A servo's last reduction needs its driving pinion, 5,000 a year. It turns on a fixed, hardened 2 mm pin, in grease, together with a separate wheel that drives it. Heights are from the thrust face below it, z = 0; the thrust face above is at z = 5.95.

It drives a gear of module 0.5 with 32 teeth, 20° and shift -0.4, 11.0 mm away, at a ratio of 32:12. Those teeth end at z = 3.4, and the driving wheel must pass 0.25 mm above them. That wheel is 2 mm thick, hardened, with a plain 4.5 mm bore to be joined for good. The worst load is 159 N at the teeth, for seconds, in both directions. Play on the pin shows up as lost motion at the servo's arm, so keep it small.

With 12 teeth the pinion would be undercut, so it has a shift of +0.4, which the mating gear's -0.4 balances. Toothed length is 3.6 mm, of which 3.35 mm meshes; at 159 N the roots see about 330 MPa and the flanks about 1560 MPa. The flanks call for case-hardened 16MnCr5.

A hob can't run out against a wheel, so the pinion is a separate piece with a spigot. At 4.59 mm over its knurl, the spigot is thinner than the 5.15 mm tooth roots, and the hob passes over it. It is pressed into the wheel's 4.5 mm bore. Only the toothed length is hardened, so that the knurl can give in the hard seat.

The spigot is 2.25 mm long and stands 0.25 mm out of the wheel as the upper thrust face. The whole piece is 5.85 mm long and has 0.1 mm of end play. Its bore is 2.02 mm; pressing may close it slightly, so it is gauged afterwards and lapped if tight.

The model, in FreeCAD:

```python
"""Third pinion, drawn upside down: its spigot points down, and z = 0 is the shoulder that meets the wheel."""

import FreeCAD as App
import Part
from FreeCAD import Vector
import math

LEAD_IN = 0.15  # chamfer on the small seats and spigots


class Teeth:
    """Involute teeth."""

    def __init__(self, module, count, shift, pressure_angle=20, backlash=0.02):
        self.module = module
        self.count = count
        self.shift = shift
        self.pressure_angle = pressure_angle
        self.backlash = backlash

    @property
    def pitch_d(self):
        return self.module * self.count

    @property
    def tip_d(self):
        return self.module * (self.count + 2 + 2 * self.shift)

    @property
    def root_d(self):
        return self.module * (self.count - 2.5 + 2 * self.shift)


THIRD_PINION = Teeth(0.5, 12, 0.4, backlash=0.01)
WHEEL_GAP = 0.25
SLOW_BORE = 2.02
STEEL_PRESS = 0.09
THIRD_WHEEL_FACE, THIRD_PINION_FACE, THIRD_SEAT_D = 2, 3.6, 4.5
THIRD_SPIGOT_L = THIRD_WHEEL_FACE + WHEEL_GAP


def polar(radius, angle):
    """The point at a radius and an angle in radians."""
    return Vector(radius * math.cos(angle), radius * math.sin(angle), 0)


def tooth_outline(teeth):
    """A toothed face with one tooth on +X."""
    alpha = math.radians(teeth.pressure_angle)
    tip, root, base = teeth.tip_d / 2, teeth.root_d / 2, teeth.pitch_d / 2 * math.cos(alpha)
    thickness = teeth.module * (math.pi / 2 + 2 * teeth.shift * math.tan(alpha)) - teeth.backlash

    def half_angle(radius):
        roll = math.acos(min(base / radius, 1))
        return thickness / teeth.pitch_d + math.tan(alpha) - alpha - math.tan(roll) + roll

    foot, pitch = max(root, base), 2 * math.pi / teeth.count
    flank = (foot, (foot + tip) / 2, tip)
    edges = []
    for k in range(teeth.count):
        middle = k * pitch
        if foot > root:
            edges.append(Part.LineSegment(*[polar(r, middle - half_angle(r)) for r in (root, foot)]).toShape())
        edges.append(Part.Arc(*[polar(r, middle - half_angle(r)) for r in flank]).toShape())
        edges.append(Part.Arc(*[polar(tip, middle + side * half_angle(tip)) for side in (-1, 0, 1)]).toShape())
        edges.append(Part.Arc(*[polar(r, middle + half_angle(r)) for r in reversed(flank)]).toShape())
        if foot > root:
            edges.append(Part.LineSegment(*[polar(r, middle + half_angle(r)) for r in (foot, root)]).toShape())
        edges.append(Part.Arc(*[polar(root, middle + a) for a in (half_angle(root), pitch / 2, pitch - half_angle(root))]).toShape())
    return Part.Face(Part.Wire(edges))


teeth = THIRD_PINION
face = THIRD_PINION_FACE
spigot_d = THIRD_SEAT_D + STEEL_PRESS
spigot_l = THIRD_SPIGOT_L
bore = SLOW_BORE

pinion = tooth_outline(teeth).extrude(Vector(0, 0, face))
spigot = Part.makeCylinder(spigot_d / 2, spigot_l, Vector(0, 0, -spigot_l))
spigot = spigot.makeChamfer(LEAD_IN, [e for e in spigot.Edges if e.BoundBox.ZMax < -spigot_l + 0.01])
pinion = pinion.fuse(spigot).removeSplitter()
pinion = pinion.cut(Part.makeCylinder(bore / 2, 2 * (face + spigot_l), Vector(0, 0, -(face + spigot_l))))

result = pinion
Part.show(result)
```
